- Floor plate of a bench liquid handler, 300 a year. Datum: machine middle, top face; x right, y back, mm.
- Base members beneath, 50.8 wide, 1,530 long, at y ±360: M6 at x ±145, ±435.
- Posts, two M8 each (x ±13): (±790.6, −296.5), (±790.6, 363.6), (±734.6, 336).
- Nine positioners, x pitch 144: M6 at y −160.5, 130.5; 6 mm locating dowels at y −247, 217.
- Wash posts, M6: (703, −42), (703, 82).
- Strut feet, M5: x ±706.1, ±722.1, y −373.7.
- Sheet-metal bays, M4: x −730, −550, 585, 765 at y 247; x 495, 675 at y 293. Earth, M4: (−560, 320).
- M3: sill x ±200, ±600, y −390.5; switch x −660, −620, y −373.7.
- Covers on side faces x ±816, M4 at y ±200; on back face y 389, M4 at x 0, ±400, −720.9, −520.9.
- Front limit y −403.
- 768 N down on any positioner; ethanol wiping; low mass.

One flat plate locates everything that stands on it, so all the hole patterns are cut in one piece: 6061-T6, 12.7 mm thick, laser-cut, then drilled, tapped and anodised. The oxide insulates, so the earth's M4 thread at (−560, 320) and a 12 mm circle of the top face round it must be masked; anodised all over, the deck has no sure earth.

The thickness serves the edges and the dowels. M4 threads run into the side and back edges with 4.3 mm of metal above and below, and each dowel is pressed 11 mm deep, so a positioner returns to the same place.

The screws of the posts and strut feet come from below and are countersunk, because some of them lie over the base members, where a raised head would lift the plate.

Between the fixings are 85 windows of 40 x 50 mm. They remove 166,400 mm² x 12.7 mm x 2.7 g/cm³ = 5.7 kg. A strip one column wide keeps 64 mm of metal across its windows. Alone over the 669 mm between base members it sees 768 x 669 / 4 / 1,720 mm³ = 75 MPa, well under the yield of about 275 MPa.

CAD program (build123d, mm):

```python
"""Deck. The origin is at the machine's middle on the floor; the top face, the brief's datum, is at z 126.6."""

import math
from typing import NamedTuple
from build123d import *

UP = (0, 0, 1)
DOWN = (0, 0, -1)
RIGHT = (1, 0, 0)
FRONT = (0, -1, 0)
BACK = (0, 1, 0)
PITCH = {3: 0.5, 4: 0.7, 5: 0.8, 6: 1, 8: 1.25}
CLEARANCE = {3: 3.4, 4: 4.5, 5: 5.5, 6: 6.6, 8: 9}
CAP, BUTTON, SUNK, SET = "ISO4762", "ISO7380", "ISO10642", "ISO4026"
HEADS = {CAP: {3: 5.5, 4: 7, 5: 8.5, 6: 10, 8: 13}, BUTTON: {3: 5.7, 4: 7.6, 5: 9.5, 6: 10.5}, SUNK: {3: 6.72, 4: 8.96, 5: 11.2, 6: 13.44, 8: 17.92}}


class Screws(NamedTuple):
    """A hole series: like screws, and the seats of their heads."""
    kind: str
    d: int
    length: float
    seats: list

    def on(self, *places):
        return self._replace(seats=[place * seat for place in places for seat in self.seats])


class Pins(NamedTuple):
    """Dowels, pressed so deep into the piece behind their seats, and a slip fit in the piece before them."""
    d: int
    length: float
    sunk: float
    seats: list

    on = Screws.on


class Arm(NamedTuple):
    x: float
    width: float
    low: float
    panel: float
    pod_y: float
    gripper_x: float
    drive_x: float
    wrist: float


def pair(half, about=0):
    return (about - half, about + half)


def row(pitch, count, about=0):
    return tuple(about + pitch * (k - (count - 1) / 2) for k in range(count))


def facing(way, at, x_dir=None):
    return Location(Plane(at, x_dir or (BACK if way[0] else RIGHT), way))


def seats(way, *xyz):
    xs, ys, zs = (v if isinstance(v, tuple) else (v,) for v in xyz)
    return [facing(way, (x, y, z)) for x in xs for y in ys for z in zs]


HERE, HALF_TURN = Location(), Rot(0, 0, 180)
DEPTH = 810
PLATE, SHEET, PANE = 12.7, 1.9, 5
BAR = 50.8
PRESS = 0.025
SMALL_PRESS = 0.02
PANE_WASHER = 1
BASE_Z = 25
BASE_H = 88.9
BASE_Y = 360
DECK_LOW = BASE_Z + BASE_H
DECK_Z, DECK_X, DECK_FRONT, DECK_BACK = DECK_LOW + PLATE, 816, -398, 389
DECK_BOLTS = Screws(CAP, 6, 20, seats(UP, row(290, 4), pair(BASE_Y), DECK_Z))
COLUMN_PITCH, ROW_PITCH, ROW_MID = 144, 97, -15  # x pitch of the positioners, y pitch of the windows, and the y middle of both
COLUMNS, ROWS = row(COLUMN_PITCH, 9), row(ROW_PITCH, 5)
STANDS = [Pos(x, ROW_MID, DECK_Z) for x in COLUMNS]
STAND_T = 5
STAND_SCREWS = Screws(CAP, 6, 16, seats(UP, 0, pair(1.5 * ROW_PITCH), STAND_T))
STAND_PINS = Pins(6, 16, 11, seats(UP, 0, pair(232), 0))  # a positioner comes back to its taught place
POST_X, FRONT_POST_Y, REAR_POST_Y = DECK_X - BAR / 2, -296.5, DECK_BACK - BAR / 2
BEAM_Z = 850
BEAM_H = 76.2
TIE_Z = 797
X_BEAM_L = 1520
X_BEAM_Y = 336
FRONT_POSTS, REAR_POSTS = ([Pos(x, y, DECK_Z) for x in pair(POST_X)] for y in (FRONT_POST_Y, REAR_POST_Y))
SHORT_POSTS = [Pos(x, X_BEAM_Y, DECK_Z) for x in pair((X_BEAM_L - BAR) / 2)]
POST_BOLTS = Screws(SUNK, 8, 30, seats(DOWN, pair(13), 0, -PLATE))
BACK_LOW_SCREWS, BACK_TOP_SCREWS = (Screws(BUTTON, 4, 12, seats(BACK, row(400, 3), DECK_BACK + PANE + PANE_WASHER, z)) for z in (DECK_Z - PLATE / 2, BEAM_Z + BEAM_H / 2))
SKIN = 4
SIDE_PANE = 3
WINDOW_X = DECK_X + SKIN
SIDES = [HERE, HALF_TURN]
WINDOW_SCREWS = Screws(BUTTON, 4, 20, seats(RIGHT, WINDOW_X + SIDE_PANE + SHEET, pair(200), (DECK_Z - PLATE / 2, TIE_Z)))
SILL_SCREWS = Screws(BUTTON, 3, 8, seats(UP, row(400, 4), DECK_FRONT + 7.5, DECK_Z + SHEET))
RECESS_DEEP = 8
DOOR_BAR_Y, DOOR_BAR = RECESS_DEEP + SKIN + PANE, (28.575, 25.4)
UPPER_BAR_L = 1460
STRUT_X = UPPER_BAR_L / 2
STRUT_Y = DOOR_BAR_Y + DOOR_BAR[0] / 2 - DEPTH / 2
STRUT_BLOCK = (31.75, 19.05, 31.75)
STRUT_BLOCKS = [Pos(STRUT_X, STRUT_Y, DECK_Z), Pos(-STRUT_X, STRUT_Y, DECK_Z) * HALF_TURN]
STRUT_BLOCK_SCREWS = Screws(SUNK, 5, 20, seats(DOWN, pair(8, -STRUT_BLOCK[0] / 2), 0, -PLATE))
SWITCH_AT = Pos(-640, STRUT_Y, DECK_Z)
SWITCH_SCREWS = Screws(CAP, 3, 12, seats(UP, pair(20), 0, 5))
RIGHT_ARM = Arm(635, 240, 167, 165, -85, -66, -21, 180)
PROBE_X = 68
WASH_AT = Pos(RIGHT_ARM.x + PROBE_X, 20, DECK_Z)
WASH_FOOT_SCREWS = Screws(SUNK, 6, 30, seats(DOWN, 0, pair(62), -PLATE))
BANK_AT = Pos(585, 305, DECK_Z)
BANK_SCREWS = Screws(BUTTON, 4, 10, seats(UP, pair(90), -12, SHEET))
GUARD_AT = Pos(675, 258, DECK_Z)
BAY_AT = Pos(-640, 258, DECK_Z)
BAY = (320, 131, 283)
FOOT_SCREWS = Screws(BUTTON, 4, 10, seats(UP, pair(90), -11, SHEET))
CHASSIS = (278, 280)  # the bay's back wall: it draws out backward with all that it carries
CHASSIS_AT = Pos(BAY_AT.position.X + (BAY[0] - CHASSIS[0]) / 2 - SHEET, DECK_BACK + SHEET, DECK_Z) * HALF_TURN
CHASSIS_SCREWS = Screws(BUTTON, 4, 12, seats(FRONT, pair(100), 0, -PLATE / 2))
DECK_EARTH, EARTH_SCREW = Pos(-560, 320, DECK_Z), Screws(BUTTON, 4, 10, [Pos(0, 0, 1.3)])


def block(x, y, z, mode=Mode.ADD):
    with Locations((min(x), min(y), min(z))):
        Box(*(abs(b - a) for a, b in (x, y, z)), align=Align.MIN, mode=mode)


def rod(d, span, places=(HERE,), mode=Mode.ADD):
    with Locations(*[place * Pos(0, 0, sum(span) / 2) for place in places]):
        Cylinder(d / 2, abs(span[1] - span[0]), mode=mode)


def bore(d, span, places=(HERE,)):
    rod(d, span, places, Mode.SUBTRACT)


def clear(*series, counterbore=0, play=0):
    for s in series:
        bore(CLEARANCE[s.d] + play, (-s.length, 1), s.seats)
        if counterbore:
            bore(math.ceil(HEADS[s.kind][s.d] + 0.5), (0, counterbore), s.seats)
        if s.kind == SUNK:
            r = HEADS[SUNK][s.d] / 2 + 0.5
            with Locations(*[seat * Pos(0, 0, 0.5) for seat in s.seats]):
                Cone(1, r, r - 1, align=(Align.CENTER, Align.CENTER, Align.MAX), mode=Mode.SUBTRACT)


def tap(*series):
    for s in series:
        bore(s.d, (-s.length - 3.5 * PITCH[s.d], 10 * (s.kind == SET)), s.seats)


def pin_seats(pins):
    bore(pins.d - (PRESS if pins.d > 3 else SMALL_PRESS), (-pins.length, 0), pins.seats)


with BuildPart() as window:
    with BuildSketch():
        RectangleRounded(40, 50, 7)
    extrude(amount=PLATE)
with BuildPart() as deck:
    block(pair(DECK_X), (DECK_FRONT, DECK_BACK), (DECK_LOW, DECK_Z))
    chamfer(deck.edges().filter_by(Axis.Z).group_by(Axis.Y)[0], 30)
    clear(DECK_BOLTS, POST_BOLTS.on(*FRONT_POSTS, *REAR_POSTS, *SHORT_POSTS), STRUT_BLOCK_SCREWS.on(*STRUT_BLOCKS), WASH_FOOT_SCREWS.on(WASH_AT))
    pin_seats(STAND_PINS.on(*STANDS))
    tap(STAND_SCREWS.on(*STANDS), CHASSIS_SCREWS.on(CHASSIS_AT), SILL_SCREWS, WINDOW_SCREWS.on(*SIDES), BACK_LOW_SCREWS, SWITCH_SCREWS.on(SWITCH_AT), BANK_SCREWS.on(BANK_AT), FOOT_SCREWS.on(BAY_AT, GUARD_AT), EARTH_SCREW.on(DECK_EARTH))
    with Locations((0, ROW_MID, DECK_LOW)), GridLocations(COLUMN_PITCH / 2, ROW_PITCH, 2 * len(COLUMNS) - 1, len(ROWS)):
        add(window.part, mode=Mode.SUBTRACT)

result = deck.part
```
